The hub of a six-rotor crop-spraying drone is two flat plates with six arms between them. This part closes the gap between two neighbouring arms, to keep spray mist and rinse water off the electronics.

- The plates are 2.5 mm thick, with their facing sides 30 mm apart.
- Each plate has two slots for this part, 12.3 mm long and 2.3 mm wide, centred 45 mm to either side of its middle.
- The arms' flat sides stand at both ends and part outward, each at 30° to the hub's radius through the part's middle. They are 137.4 mm apart at 1 mm inside the slots' centre line, and 139.7 mm at 1 mm outside it.
- Other parts hold the plates together and apart; this one must not prop them open.
- The upper plate is lowered over all six at once.
- Sealant may fill gaps up to 0.5 mm.
- 1,200 a year.

The wall carries no load, so a flat blank is enough: 2 mm 6061 sheet, laser cut, tumbled and anodised against the spray. It needs no bends or screws, because two 12 mm tabs on each long edge stand in the plates' slots.

The body is 29.7 mm high in a 30 mm gap, so it can't hold the plates apart. Over the tabs it measures 34.7 mm, which keeps their ends just inside the plates' outer faces at 35 mm. The tab corners are cut back 1 mm, so that the upper plate finds twelve tabs at once.

At 136.5 mm long, the wall leaves about 0.45 mm to the arm at each inner corner. Sealant fills that, and the arms can still slide past.

The model, in build123d:

```python
"""Hub wall."""

from build123d import *

ARM_H = 30
PLATE_T = 2.5
WALL_T = 2
WALL_L = 136.5
TAB_W, TAB_AT, TAB_PLAY, TAB_LEAD = 12, 45, 0.3, 1

with BuildPart() as wall:
    with BuildSketch() as blank:
        Rectangle(WALL_L, ARM_H - TAB_PLAY)
        with Locations((TAB_AT, 0), (-TAB_AT, 0)):
            Rectangle(TAB_W, ARM_H + 2 * PLATE_T - TAB_PLAY)
        chamfer(blank.vertices().filter_by(lambda v: abs(v.Y) > ARM_H / 2), TAB_LEAD)
    extrude(amount=WALL_T)

result = wall.part
```
